A hand-held remote shows two blue digits at one end. We need the piece that covers them: the lit digits must be readable, the circuit board behind them not.

Datum: the middle of the case, x toward the display, z up from its underside. The case is 158 x 42 x 17 mm, with 7 mm corners in plan and 3.4 mm rounding on its edges.
- The keypad's shell ends at x = 42, and the new piece must continue its surface.
- The lower shell meets it at z = 7, with a locating rib 1.2 mm high, set in 1.2 mm from the outside.
- Two 2.2 mm tapping screws come up through the lower shell at x = 62, y = ±15.2.
- The board is 25 mm wide, with its top at z = 11.4. The digits are at x = 51.

It may be dropped from a table. 1,200 a year, from a simple mould that opens in one line.

Rather than set a small pane into a frame, I let the window be the whole upper end of the case. That saves a shell opening and a glued joint, and leaves only one seam across the top.

It is moulded in smoked polycarbonate: the tint hides the board while lit digits shine through, and the material is tough enough for drops. The wall is 2.3 mm.

It starts at x = 42.1 at the rim, a 0.1 mm gap from the keypad's shell, and follows the case's outline and rounding from there. The end faces of both lean back 1° for draft, so the seam opens to 0.45 mm at the top. Along the lower rim a rebate, 1.1 mm in and 1.4 mm high, drops over the lower shell's rib and lines the two up.

Two posts, 4.6 mm thick with pilot holes of about 1.7 mm, take the screws. They stand 0.4 mm clear of the board's edges. The outside has 1° of draft, the inside walls 3°, and the posts and their pilot holes about 0.7°. Only the 1.4 mm rebate is straight, and nothing is undercut, so a two-part mould is enough. The gate is at the rim, off the face that covers the digits.

The model, in FreeCAD:

```python
"""Remote window."""

import math
import FreeCAD as App
import Part
from FreeCAD import Vector

DRAFT = 1
REMOTE_L, REMOTE_W, REMOTE_H, REMOTE_R, REMOTE_EDGE, REMOTE_WALL, REMOTE_SPLIT = 158, 42, 17, 7, 3.4, 2.3, 7
WINDOW_X = 42
SEAM = 0.1
REBATE = 1.1
REBATE_H = 1.4
SHUT_OFF = 3
POST_D, PILOT = 4.6, 1.7  # for ST2.2 screws
CASE_SCREWS = [(x, y) for x in (-52, -21, 38, 62) for y in (-15.2, 15.2)]


def remote_outline(inset, z):
    """The rounded outline of the case at height z, less inset all round."""
    x, y = REMOTE_L / 2 - REMOTE_R, REMOTE_W / 2 - REMOTE_R
    arcs = [
        Part.makeCircle(REMOTE_R - inset, Vector(cx, cy, z), Vector(0, 0, 1), 90 * i, 90 * i + 90)
        for i, (cx, cy) in enumerate([(x, y), (-x, y), (-x, -y), (x, -y)])
    ]
    edges = []
    for arc, following in zip(arcs, arcs[1:] + arcs[:1]):
        edges += [arc, Part.makeLine(arc.Vertexes[-1].Point, following.Vertexes[0].Point)]
    return Part.Wire(edges)


def remote_half(inset):
    """The case above its joint, less inset all round."""
    top = REMOTE_H - inset
    taper = math.radians(SHUT_OFF if inset else DRAFT)
    top_inset = inset + (top - REMOTE_SPLIT) * math.tan(taper)
    half = Part.makeLoft([remote_outline(inset, REMOTE_SPLIT), remote_outline(top_inset, top)], True, True)
    return half.makeFillet(REMOTE_EDGE - inset, [e for e in half.Edges if e.CenterOfMass.z > top - 0.01])


start = WINDOW_X + SEAM
end = REMOTE_L

screws = [Vector(x, y, REMOTE_SPLIT) for x, y in CASE_SCREWS if start < x < end]
shell = remote_half(0).cut(remote_half(REMOTE_WALL))

# Rebate of the joint
rebate = Part.Face(remote_outline(REBATE, REMOTE_SPLIT)).extrude(Vector(0, 0, REBATE_H))
shell = shell.cut(rebate)

# Screw posts and their pilot holes
posts = [Part.makeCone(POST_D / 2 - 0.1, POST_D / 2, REMOTE_H - REMOTE_SPLIT - 1, p) for p in screws]
shell = shell.multiFuse(posts).removeSplitter()
for p in screws:
    shell = shell.cut(Part.makeCone(PILOT / 2 + 0.04, PILOT / 2 - 0.06, REMOTE_H - REMOTE_SPLIT - REMOTE_WALL, p))

# The window's end of the case, with draft on the seam
lean = REMOTE_H * math.tan(math.radians(DRAFT))
profile = Part.makePolygon([
    Vector(start, -REMOTE_W, REMOTE_SPLIT),
    Vector(end, -REMOTE_W, REMOTE_SPLIT),
    Vector(end, -REMOTE_W, REMOTE_SPLIT + REMOTE_H),
    Vector(start + lean, -REMOTE_W, REMOTE_SPLIT + REMOTE_H),
    Vector(start, -REMOTE_W, REMOTE_SPLIT),
])
window = Part.Face(profile).extrude(Vector(0, 2 * REMOTE_W, 0))

result = shell.common(window).removeSplitter()
Part.show(result)
```
